Design the near half of the housing on a robot's turret. It must keep fingers off a motor, a gearbox and a belt, and nobody may be able to bare the belt alone. Datum: the base axis and the turret floor's top; distances out are from the middle plane.

- Belt: round centres 100 forward, 91 up and 4 back, 43 up; outside radii 25 and 18; pulleys end 160 out.
- Gearbox: on the front centre, 62 square to 70 out, then 60 round to 135 out.
- Motor: 60 square, on the rear centre, from 9 to 129 out.
- Motor's mount: 62 wide, on the rear centre, from 129 to 137 out and 74 up; its foot to 150 out and 10 up.
- Shoulder support: from 134 to 50 forward, to 62 out and 136 up.
- Lug on it: to 62 out and 146 up; its eye, within 6 of the middle and 26 to 52 forward, to 180 up.
- Arm and rods: up to a height of 146 they move within 47 of the middle, ahead of a line 22 forward.
- Screws: M3 from below, at 130 forward and 74 out, 35 forward and 147 out, 47 back and 147 out.

The other half meets it at the middle plane. The arm stays on when the cover comes off. Knocks are usual. 200 a year for five years.

The cover also closes under the gearbox, so it can't lift off; it slides away sideways. That also sets the mould: it opens sideways, and the walls lean by 1 degree that way.

The belt's guard is part of the cover, a raised band 23 mm proud of the side. It ends 164 mm out, and its 2.5 mm wall leaves about 1.5 mm beyond the pulleys. The belt is bared only when the whole cover comes off, and that takes a key.

I mould it in polycarbonate, which stands knocks; 1,000 pieces justify the tool. The shape steps with its contents: a low skirt on the floor, a deck over the drives, and a hood 151 mm up over the lug. The mouth for the arm reaches 51 mm out, 4 mm clear of it, and runs back to 16 mm ahead of the base axis. The motor's front reaches 10 mm into it, so its case can still be touched there. Behind the support the mouth also leaves a gap of 34 mm, and through it fingers reach the gearbox's case and, about 90 mm further out, the belt. A wall on the mouth's outer side would catch on the belt when the cover slides off, so I ask the designer of the motor's mount for a 1 mm steel sheet on its outer face, 137 to 138 mm out: cut 2 mm smaller than the band's inside, as it shifts with the mount when the belt is tightened, it closes the band's back from the mount to 10 mm over the gearbox's end. The cover's side begins 138.5 mm out, so it clears this sheet. The cases of motor and gearbox stay in reach, so I ask the turret's designer to stick 1 mm silicone sheet on them wherever fingers get to them through the mouth, the motor's top included; it adds only about 5% to the resistance that still air sets to their heat. The cover keeps fingers off only together with the mount's sheet and the silicone, so the robot mustn't run without them. At the middle the edge stops 0.3 mm short, so the halves don't fight. Three lugs hold inserts for the screws; their holes run across the mould's draw, so they are drilled after moulding.

The part in build123d (millimetres):

```python
"""Near turret cover. The origin lies on the base axis, at the floor's top; forward is -x, and this half ends up on the -y side."""

import math
from build123d import *

SHOULDER = (-100, 388)              # x and z of the belt's front centre; this z counts from FLOOR_Z below the floor's top
BELT_SPAN = 114.7
BELT_SLOPE = 24.5
FLOOR_Z = 297
FLOOR_R = 105
FLOOR_FRONT = -138
FLOOR_HALF = 82
WING_FRONT, WING_REAR, WING_HALF = -42, 54, 154
WALL = 2.5
SEAM = 0.3
DRAFT = 1
SKIRT_H, DECK_H, WING_H, HOOD_H = 18, 126, 137, 151             # above the turret floor
COVER_HALF, GEARBOX_FRONT, GEARBOX_BOTTOM, HOOD_REAR, HOOD_R = 141, -135, 54, 11, 26
MOUTH_HALF, MOUTH_REAR = 51, -16
COVER_BOSSES, INSERT_D, INSERT_L = [(-130, 74), (-35, 147), (47, 147)], 4, 4
BELT_COVER_H, BELT_COVER_R, BELT_COVER_FOOT = 23, (32, 24.5), 27       # radii: gearbox end, motor end; where it stands on the skirt
Y = Vector(0, 1, 0)
DOWN = (Align.CENTER, Align.CENTER, Align.MAX)
FLIP = Rot(180, 0, 0)


def polar(r, angle, about=(0, 0)):
    return about[0] + r * math.cos(math.radians(angle)), about[1] + r * math.sin(math.radians(angle))


def facing(point, normal, x_dir=None):
    """A place whose z points along normal: out of a hole, or from a screw's tip to its head."""
    return Plane(point, x_dir=x_dir, z_dir=normal).location


def outline(*corners):
    """A polygon through (x, y) or (x, y, corner radius)."""
    face = Face(Wire.make_polygon([c[:2] for c in corners]))
    for x, y, *radius in corners:
        if radius:
            face = face.fillet_2d(radius[0], [face.vertices().sort_by_distance((x, y, 0))[0]])
    return face if face.normal_at().Z > 0 else -face


def mirrored(*corners):
    """Corners of one half, followed by their images across x."""
    return [*corners, *[(x, -y, *r) for x, y, *r in reversed(corners)]]


def belt_line(a, ra, b, rb):
    """The area that a taut band encloses round two circles."""
    angle = math.degrees(math.atan2(b[1] - a[1], b[0] - a[0]))
    lean = math.degrees(math.acos((ra - rb) / math.dist(a, b)))
    p, q, r, s = polar(ra, angle + lean, a), polar(ra, angle - lean, a), polar(rb, angle - lean, b), polar(rb, angle + lean, b)
    return Face(Wire([Edge.make_three_point_arc(p, polar(-ra, angle, a), q), Edge.make_line(q, r),
                      Edge.make_three_point_arc(r, polar(rb, angle, b), s), Edge.make_line(s, p)]))


def inside_corners(sketch):
    """The sharp inside corners of a sketch, to be rounded."""
    face = sketch.faces()[0]
    return [v for v in face.vertices() if sum(face.is_inside(Vector(v) + Vector(polar(0.3, 7 + 10 * k))) for k in range(36)) > 19]


def hole(d, depth, lead=0):
    Cylinder(d / 2, depth, align=DOWN, mode=Mode.SUBTRACT)
    if lead:
        Cone(d / 2, d / 2 + lead, lead, align=DOWN, mode=Mode.SUBTRACT)


MOTOR_AXIS = polar(BELT_SPAN, -BELT_SLOPE, SHOULDER)
AXIS_H, MOTOR_H = SHOULDER[1] - FLOOR_Z, MOTOR_AXIS[1] - FLOOR_Z


def turret_plan(inset=0.0, wing=WING_HALF, nose=True, lean=0.0):
    """The turret from above: a disc over the column, a nose under the shoulder, two wings under the motors. lean: the cover's draft."""
    def lobe(front, rear, half, radii, level):
        root, tip = [inset + lean * (y - level) for y in (0, half - inset)]
        corners = mirrored((front + tip, half - inset, radii[0] - inset), (rear - tip, half - inset, radii[1] - inset))
        return outline((front + root, 0), *corners[:2], (rear - root, 0), *corners[2:])

    with BuildSketch() as plan:
        Circle(FLOOR_R - inset)
        if nose:
            add(lobe(FLOOR_FRONT, 0, FLOOR_HALF, (12, 5), MOUTH_HALF))
        add(lobe(WING_FRONT, WING_REAR, wing, (8, 5), FLOOR_R))
        fillet(inside_corners(plan.sketch_local), 7 + inset)
    return plan.sketch


LEAN_OF_DRAFT = math.tan(math.radians(DRAFT))
BELT_PLANE = Plane(facing((SHOULDER[0], COVER_HALF, AXIS_H), Y, (MOTOR_AXIS[0] - SHOULDER[0], 0, MOTOR_H - AXIS_H)))


def belt_outline(inset):
    return belt_line((0, 0), BELT_COVER_R[0] - inset, (BELT_SPAN, 0), BELT_COVER_R[1] - inset)


def turret_body(inset):
    """The far half of the turret's cover as a solid, or with an inset the room inside it. It is drafted along y."""
    middle = COVER_HALF / 2
    shrink = inset - middle * LEAN_OF_DRAFT
    front, low, high = GEARBOX_FRONT + shrink, GEARBOX_BOTTOM + shrink, DECK_H - shrink
    with BuildPart() as p:
        for wing, nose, height, level in ((WING_HALF, True, SKIRT_H, COVER_HALF), (COVER_HALF, True, DECK_H, middle), (COVER_HALF, False, WING_H, middle)):
            with BuildPart() as tier:
                extrude(turret_plan(inset, wing, nose, LEAN_OF_DRAFT), height + 5)
                split(bisect_by=Plane((0, level, height - inset), z_dir=(0, LEAN_OF_DRAFT, 1)), keep=Keep.BOTTOM)
                if not nose:
                    fillet(tier.faces().sort_by(Axis.Z)[-1].edges(), 3.5 - inset)
                    split(bisect_by=Plane((WING_FRONT + 12 + inset, FLOOR_R, 0), z_dir=(1, -LEAN_OF_DRAFT, 0)))
        with BuildSketch(Plane.XZ):
            add(outline((front, low, 8 - inset), (WING_FRONT + 14, low), (WING_FRONT + 14, high), (front, high, 8 - inset)))
        extrude(amount=inset - COVER_HALF, taper=DRAFT)
        with BuildSketch(Plane.XZ):
            add(outline((front, DECK_H - 12), (HOOD_REAR - shrink, DECK_H - 12), (HOOD_REAR - shrink, HOOD_H - shrink), (front, HOOD_H - shrink, HOOD_R - inset)))
        extrude(amount=inset + 4 - FLOOR_HALF, taper=DRAFT)
        with BuildPart() as belt_cover:
            with BuildSketch(BELT_PLANE.offset(-middle)):
                add(belt_outline(shrink))
            extrude(amount=middle + BELT_COVER_H - inset, taper=DRAFT)
            fillet(belt_cover.edges().group_by(Axis.Y)[-1], 3.8 - inset)
        with BuildSketch(Plane.XZ):
            with Locations((MOTOR_AXIS[0], SKIRT_H)):
                Rectangle(BELT_COVER_FOOT - 2 * shrink, SKIRT_H)
        extrude(amount=inset - WING_HALF, taper=DRAFT)
        split(bisect_by=Plane.XZ.offset(-SEAM), keep=Keep.BOTTOM)
    return p.part


side = -1

outside, room = turret_body(0), turret_body(WALL)
with BuildPart() as p:
    add(outside)
    add(room, mode=Mode.SUBTRACT)
    with BuildPart():       # lugs for the inserts
        with BuildSketch(*[Plane.XZ.offset(-y - INSERT_D * 2).shift_origin((x, y + INSERT_D * 2, 0)) for x, y in COVER_BOSSES]):
            Rectangle(3 * INSERT_D + 0.6, 2 * INSERT_L + 1)
        extrude(amount=3 * INSERT_D + 0.2, taper=DRAFT)
        add(outside, mode=Mode.INTERSECT)
    with Locations(*[Pos(x, y) * FLIP for x, y in COVER_BOSSES]):
        hole(INSERT_D, INSERT_L + 1)
    with BuildSketch():
        add(outline((FLOOR_FRONT - 5, 0), (FLOOR_FRONT - 5, MOUTH_HALF), (MOUTH_REAR, MOUTH_HALF, 8), (MOUTH_REAR + 1, 0)))
    extrude(amount=HOOD_H + 5, mode=Mode.SUBTRACT)
    if side < 0:
        mirror(about=Plane.XZ, mode=Mode.REPLACE)

result = p.part
```
